- In a suction gripper for cartons, 28 ports each have a loose 5 mm ball as a check valve. This part seals each port from its neighbours, on the carton's side of the balls.
- Datum: the middle of the head, which is 400 x 200 mm with 6 mm corners.
- Ports: seven columns 52 mm apart and four rows 44 apart, centred on the datum.
- Above: a plastic valve plate with a cell 6.1 mm across over each port, in which the ball rises to its seat.
- Below: a metal retainer on which the balls lie. It has a slot 10 x 2.5 mm under each port.
- The two are made for a gap of 1.2 mm.
- M4 screws pass through at x ±78 and ±182, y ±92.5, and at x ±26 and ±130, y 0.
- Vacuum 0.6 bar; paper dust. 200 a year.

If air could creep from an open port to a covered one, the ball would shut off only part of the leak. So the gasket is a full sheet with holes, not a frame round the edge. Between neighbouring port holes at least 33 mm of rubber remain.

It is cut from 1.5 mm NBR. The screws cannot squeeze it to the 1.2 mm that the plate and the retainer are made for: even if the rubber slipped freely, a fifth off its thickness would take about 1 MPa, which is 77 kN on its 77,000 mm², and twelve M4 screws give about 4 kN each, 48 in all. So the gap stays near 1.5 mm, and the retainer lies 0.3 mm lower than intended. The ball allows that, but the thickness has an upper limit. A resting ball sinks 0.3 mm into its slot, so its widest circle lies 2.2 mm above the retainer. With 1.5 mm of rubber that circle is 0.7 mm up inside the 6.1 mm cell, so the cell guides the ball. Were the gasket thicker than 2.2, the cell would lose its hold on the ball's widest part.

Because the cell does the guiding, the holes in the rubber can be wide. At 11 mm each takes in the whole 10 mm slot, so air enters at both of its ends, past the ball, and no rubber edge hangs over it.

Outline and corners match the head, and twelve 4.5 mm holes let the M4 screws locate the sheet.

The part in build123d (millimetres):

```python
"""Cell gasket."""

import math
from collections import namedtuple
from build123d import *

GASKET_SHEET = 1.5
HEAD = (400, 200)
HEAD_RIM = 15
HEAD_CORNER = 6
PORT_PITCH = (52, 44)
CELL_MOUTH = 11
PORTS = [(PORT_PITCH[0] * i, PORT_PITCH[1] * (j - 1.5)) for i in range(-3, 4) for j in range(4)]
HEAD_SCREWS = [(PORT_PITCH[0] * i, side * (HEAD[1] - HEAD_RIM) / 2) for i in (-3.5, -1.5, 1.5, 3.5) for side in (-1, 1)]
SPINE_SCREWS = [(PORT_PITCH[0] * i, 0) for i in (-2.5, -0.5, 0.5, 2.5)]
Z = Vector(0, 0, 1)
CLEAR = {3: 3.4, 4: 4.5, 5: 5.5, 6: 6.6, 8: 9, 10: 11, 12: 13.5}
POINT = math.tan(math.radians(20))  # of a 140 degree drill


def chamfered(points):
    """Corners (a, b), or (a, b, size) where one is chamfered."""
    out = []
    for before, p, after in zip(points[-1:] + points[:-1], points, points[1:] + points[:1]):
        for q in (before, after) if len(p) > 2 else (None,):
            f = p[2] / math.dist(p[:2], q[:2]) if q else 0
            out.append((p[0] + f * (q[0] - p[0]), p[1] + f * (q[1] - p[1])) if q else p)
    return out


def outline(points, plane=Plane.XY):
    corners = chamfered(list(points))
    turn = sum(a[0] * b[1] - a[1] * b[0] for a, b in zip(corners, corners[1:] + corners[:1]))
    return plane * Face(Wire.make_polygon([(*p, 0) for p in (corners if turn > 0 else corners[::-1])]))


def section(profile):
    """Half section (radius, z) of a turned piece."""
    return outline(profile, Plane.XZ)


def drill(holes, over=0.0):
    """Cuts the holes in the piece that is being built. Threads are plain, at their major diameter."""
    tools = []
    for h in holes:
        r, lift = h.d / 2, 1 if h.cone else over
        mouth = ([(h.cone / 2 + lift, lift), (r, r - h.cone / 2)] if h.cone else [(h.bore / 2, lift), (h.bore / 2, -h.bore_depth), (r, -h.bore_depth)] if h.bore
                 else [(h.tap / 2, lift), (h.tap / 2, -h.thread), (r, -h.thread)] if h.tap and h.blind else [(h.tap / 2 or r, lift)])
        tool = Solid.revolve(section([(0, lift), *mouth, (mouth[-1][0], -h.depth), (0, -h.depth - POINT * r * h.blind)]), 360, Axis.Z)
        tools.append(tool.moved(Location(Plane(h.at, z_dir=-h.along))))
    add(tools, mode=Mode.SUBTRACT)


Blank = namedtuple("Blank", "sketch t bends base holes", defaults=((), (0, 0), ()))


def bend_radius(t):
    return t if t < 3 else 1.5 * t


def k_factor(t):
    return 0.38 if t < 3 else 0.43


def allowance(t, angle=90):
    return math.radians(abs(angle)) * (bend_radius(t) + k_factor(t) * t)


def folded(blank):
    t, zones, solids = blank.t, [], []
    for bend in blank.bends:
        a, b = Vector(bend.start), Vector(bend.end)
        along = (b - a).normalized()
        half, more = Z.cross(along) * allowance(t, bend.angle) / 2, along * 0.01
        zones.append(Face(Wire.make_polygon([a - more - half, b + more - half, b + more + half, a - more + half])))
    flats = blank.sketch.cut(*zones).faces() if zones else blank.sketch.faces()
    nearest = lambda p: min(flats, key=lambda f: f.distance_to(p))
    todo, left = [(nearest(Vector(blank.base)), Location())], list(blank.bends)
    while todo:
        flat, place = todo.pop()
        solids.append(Solid.extrude(flat, Z * t).moved(place))
        for bend, side in [(bend, side) for bend in left for side in (1, -1)]:
            a, b = Vector(bend.start), Vector(bend.end)
            out = Z.cross(b - a).normalized() * side
            half = out * allowance(t, bend.angle) / 2
            if bend in left and flat.distance_to((a + b) / 2 - half) < 0.01:
                left.remove(bend)
                hinge = Axis(a - half + Z * (t + bend_radius(t) if bend.angle > 0 else -bend_radius(t)), out.cross(Z) * math.copysign(1, bend.angle))
                edge = Face(Wire.make_polygon([a - half, b - half, b - half + Z * t, a - half + Z * t]))
                solids.append(Solid.revolve(edge, abs(bend.angle), hinge).moved(place))
                swing = Pos(hinge.position) * Location((0, 0, 0), hinge.direction, abs(bend.angle)) * Pos(-hinge.position - half * 2)
                todo.append((nearest((a + b) / 2 + half), place * swing))
    return solids[0].fuse(*solids[1:], tol=1e-5) if solids[1:] else solids[0]


def punch(points, d):
    """Round holes in the sketch that is being drawn."""
    with Locations(*[tuple(p)[:2] for p in points]):
        Circle(d / 2, mode=Mode.SUBTRACT)


def head_layer(screw_hole):
    with BuildSketch() as layer:
        RectangleRounded(*HEAD, HEAD_CORNER)
        if screw_hole:
            punch(HEAD_SCREWS + SPINE_SCREWS, screw_hole)
    return layer.sketch


def blank_cell_gasket():
    """Seals each ball's cell from its neighbours, on the carton's side of the balls."""
    with BuildSketch() as gasket:
        add(head_layer(CLEAR[4]))
        punch(PORTS, CELL_MOUTH)
    return Blank(gasket.sketch, GASKET_SHEET)


blank = blank_cell_gasket()

with BuildPart() as piece:
    add(folded(blank))
    if blank.holes:
        drill(blank.holes)

result = piece.part
```
